Needed: a removable door over a service opening in the side of a scanner's drum-shaped body.

Depths are from a plane 25 mm in front of the drum's front face, in mm.
- The drum's radius is 500. Its front edge is rounded by 100, from depth 25 to 125.
- The opening is 174 wide round the drum, from depth 190 to 280.
- Threaded M4 inserts lie on the opening's centre line at depths 170 and 300.
- A body seam runs round the drum at depth 118; hide it here.
- A trim band starts at depth 470.
- Staff must get their fingers under the door to lift it off.
- Light use, wiped clean, flame-retardant.
- 80 a year, two on each scanner.

The door is a curved skin that lies on the drum, so it takes the drum's own shape: a 500 mm radius that runs on round the front edge. Pressure forming gives that double curve in one step. ABS V0 of 2 mm is enough, as the body backs it over most of its area.

It is 250 mm wide, which laps the opening by 38 mm on each side. It runs from depth 33 to 330 mm, so it crosses the seam, wraps over the rounded edge and ends 30 mm behind the rear insert, well short of the trim band.

Two 5 mm holes on the centre line take the M4 screws, with half a millimetre of play on each side for the plastic. A slot 116 mm wide near the front end gives fingertips an edge to pull once the screws are out. It spans depths 43 to 57, which is 21 mm along the curved skin. The body lies right behind it, so a plain slot would offer an edge only 2 mm deep, where a finger needs about 20. The skin behind the slot is therefore raised into a hood, 106 mm wide and 30 mm long inside. Its roof runs level, 14 mm further out than the drum's side, so that fingers go in straight from the front: they have 33 mm of room over the drum at the mouth and 20 at the back. The hood ends 27 mm ahead of the seam. It is formed in the same step, with walls that lean by 5 degrees to come off the mould, and its front is trimmed open with the slot. The sheet thins where it stretches over the hood, so the first piece has to be measured there, and its grip has to be tested.

The part in build123d (millimetres):

```python
"""Side door, drawn on top of the drum: y points out from the drum's axis, and z is minus the depth."""

import functools
from build123d import *

ARCH_R = 500
DRUM_Y = 25
SHOULDER_Y = 125
DOOR_W = 250
DOOR_Y = (33, 330)
DOOR_T = 2
DOOR_SCREW_Y = (170, 300)
SLOT_FRONT = 48  # at the height of the hood's roof; the lean of the walls brings it to 43 at the skin
HOOD_Y = (57, 87)  # mouth and back of the finger hood
HOOD_W = 106
HOOD_ROOF = 514  # leaves the fingers 20 over the drum at the back
HOOD_FOOT = 440  # below the skin
HOOD_LEAN = 7  # of the walls, from roof to foot
NY = (0, -1, 0)
STANDING = (Align.CENTER, Align.CENTER, Align.MIN)


def facing(at, along):
    """A place whose z points along the given way."""
    return Plane(origin=at, z_dir=along).location


def outline(*points):
    """A sketch through the points; a third number rounds that corner."""
    with BuildSketch(mode=Mode.PRIVATE) as sketch:
        with BuildLine():
            Polyline(*[p[:2] for p in points], close=True)
        make_face()
        for p in points:
            if len(p) > 2 and p[2]:
                fillet(sketch.vertices().sort_by_distance((p[0], p[1], 0))[0], p[2])
    return sketch.sketch


def oblong(x0, x1, y0, y1, r=0):
    return outline((x0, y0, r), (x1, y0, r), (x1, y1, r), (x0, y1, r))


def prism(sketch, start, end, plane=Plane.XY, mode=Mode.ADD):
    extrude(plane.offset(start) * sketch, amount=end - start, dir=plane.z_dir, mode=mode)


def block(x0, x1, y0, y1, z0, z1, r=0, mode=Mode.ADD):
    prism(oblong(x0, x1, y0, y1, r), z0, z1, mode=mode)


def turned(*points, mode=Mode.ADD):
    """A body of revolution about z from (radius, z) points."""
    revolve(Plane.XZ * outline(*points), Axis.Z, mode=mode)


def boss(at, along, d, length, mode=Mode.ADD):
    with Locations(facing(at, along)):
        Cylinder(d / 2, length, align=STANDING, mode=mode)


def bore(at, along, d, depth):
    boss(at, along, d, depth, Mode.SUBTRACT)


ALONG_Y = Plane.ZX  # sketches in z, x; heights in y


@functools.cache
def drum(wall, back=SHOULDER_Y + 10):
    """The round upper body with its large edge radius, less a wall."""
    with BuildPart() as part:
        turned((0, -DRUM_Y - wall), (ARCH_R - wall, -DRUM_Y - wall, SHOULDER_Y - DRUM_Y - wall), (ARCH_R - wall, -back), (0, -back))
    return part.part


def shoulder_skin(thickness, back):
    """A skin all round the drum and over its front, as far back as given."""
    add(drum(-thickness, back))
    add(drum(0, back), mode=Mode.SUBTRACT)


@functools.cache
def finger_room(wall):
    """The room for the fingers in the slot and under the hood, grown by a wall."""
    def ring(out):
        return oblong(-HOOD_Y[1] - out, out - SLOT_FRONT, -HOOD_W / 2 - out, HOOD_W / 2 + out, 8 + out)
    rows = ((HOOD_FOOT, ring(HOOD_LEAN + wall)), (HOOD_ROOF + wall, ring(wall)))
    with BuildPart() as part:
        add(Solid.make_loft([(ALONG_Y.offset(y) * sketch).face().outer_wire() for y, sketch in rows], ruled=True))
        fillet(part.edges().group_by(Axis.Y)[-1], 4 + wall)
    return part.part


def finger_hood():
    """Still solid; it is rooted in the middle of the skin, and its mouth faces the front."""
    with BuildPart() as part:
        add(finger_room(DOOR_T))
        block(-DOOR_W / 2, DOOR_W / 2, 0, 2 * ARCH_R, -SHOULDER_Y, -HOOD_Y[0], mode=Mode.INTERSECT)
        add(drum(-DOOR_T / 2), mode=Mode.SUBTRACT)
    return part.part


front, back = DOOR_Y
with BuildPart() as part:
    shoulder_skin(DOOR_T, back + 10)
    block(-DOOR_W / 2, DOOR_W / 2, 0, 2 * ARCH_R, -back, -front, mode=Mode.INTERSECT)
    add(finger_hood())
    add(finger_room(0), mode=Mode.SUBTRACT)  # opens the finger slot and hollows the hood
    for y in DOOR_SCREW_Y:
        bore((0, ARCH_R + 2 * DOOR_T, -y), NY, 5, 4 * DOOR_T)

result = part.part
```
